Design the ball on which a motion platform's leg stands and swivels. All heights are from the ball's centre, along the leg.

The ball turns in greased bronze seats cut to 50 mm. Their mouth is a 47 mm circle at 8.5 mm, level with the socket's flat top, 100 mm across. The leg must be free to tilt 50° from the socket's axis in any direction.

The leg's aluminium foot has its sole at 47.5 mm, a 16 mm bore 11.5 mm deep with a 1 mm chamfer at its mouth, then an 8.5 mm hole. An M8 lock nut bears at 64.5 mm in a narrow window, where it can be held but not turned.

At the ball the leg brings 2.4 kN along its axis and 0.8 kN across it. We build 240 a year.

The sideways load decides this part. At the sole it makes 800 N × 47.5 mm = 38 N·m. An M8 thread there would see more than 1400 MPa, so a plain 15.96 mm shank fills the foot's bore and takes the bending at 95 MPa. The thread only clamps a 24 mm collar to the sole.

The neck is 11 mm, which clears the mouth up to about 55° of tilt. At 36 mm it sees 29 N·m over 131 mm³, or 220 MPa, plus 25 MPa of thrust. Hardened 420 stainless carries that, and the ball needs the hardness anyway. A 2.5 mm fillet joins neck and ball.

The stud is turned in one chucking, hardened, and the ball ground to 49.94 mm for 0.06 mm of play. The nut can't be turned, so the stud is: a 3 mm cross hole below the sole takes a pin spanner. The ball ends in a 16 mm flat.

The part in CadQuery (millimetres):

```python
"""Ball stud."""

import math
import cadquery as cq

RUN = 0.06  # running play, off the shaft
SLIP = 0.04  # pilots and bonded seats
LEAD_IN = 0.5
BALL_D = 50
BALL_FLAT_D = 16
NECK_D, NECK_TO, COLLAR_D, COLLAR_FROM, STUD_THREAD, STUD_END = 11, 36, 24, 44, 8, 76
SHANK_D = 16
SHANK_L = 11
RELIEF_R = 1
BALL_Z = -442.5
FOOT_SOLE = -395


def on_ball(z, d=BALL_D):
    return math.sqrt(d * d / 4 - z * z)


STUD_BALL = BALL_D - RUN
STUD_SEAT = FOOT_SOLE - BALL_Z
NECK_FILLET = 2.5
SHANK_R, SHANK_END = (SHANK_D - SLIP) / 2, STUD_SEAT + SHANK_L
NECK_FROM = math.sqrt((STUD_BALL / 2 + NECK_FILLET) ** 2 - (NECK_D / 2 + NECK_FILLET) ** 2)
NECK_BLEND = STUD_BALL / (STUD_BALL + 2 * NECK_FILLET)
THREAD_CHAMFER, SHANK_CHAMFER = 0.8, 1
TOMMY_D, TOMMY_Z = 3, 43.5  # a DIN 1810 B pin spanner turns the stud into its nut, which a wedge holds: 14 N m, on the foot's bare sole

stud = (
    cq.Workplane("XZ")
    .moveTo(0, STUD_END)
    .lineTo(STUD_THREAD / 2 - THREAD_CHAMFER, STUD_END)
    .lineTo(STUD_THREAD / 2, STUD_END - THREAD_CHAMFER)
    .lineTo(STUD_THREAD / 2, SHANK_END + RELIEF_R)
    .radiusArc((STUD_THREAD / 2 + RELIEF_R, SHANK_END), -RELIEF_R)
    .lineTo(SHANK_R - SHANK_CHAMFER, SHANK_END)
    .lineTo(SHANK_R, SHANK_END - SHANK_CHAMFER)
    .lineTo(SHANK_R, STUD_SEAT + RELIEF_R)
    .radiusArc((SHANK_R + RELIEF_R, STUD_SEAT), -RELIEF_R)
    .lineTo(COLLAR_D / 2 - LEAD_IN, STUD_SEAT)
    .lineTo(COLLAR_D / 2, STUD_SEAT - LEAD_IN)
    .lineTo(COLLAR_D / 2, COLLAR_FROM)
    .lineTo(NECK_D / 2, NECK_TO)
    .lineTo(NECK_D / 2, NECK_FROM)
    .radiusArc(((NECK_D / 2 + NECK_FILLET) * NECK_BLEND, NECK_FROM * NECK_BLEND), -NECK_FILLET)
    .radiusArc((STUD_BALL / 2, 0), STUD_BALL / 2)
    .radiusArc((BALL_FLAT_D / 2, -on_ball(BALL_FLAT_D / 2, STUD_BALL)), STUD_BALL / 2)
    .lineTo(0, -on_ball(BALL_FLAT_D / 2, STUD_BALL))
    .close()
    .revolve(360, (0, 0, 0), (0, 1, 0))
)
tommy_hole = cq.Workplane("YZ", origin=(0, 0, TOMMY_Z)).circle(TOMMY_D / 2).extrude(COLLAR_D, both=True)

result = stud.cut(tommy_hole)
```
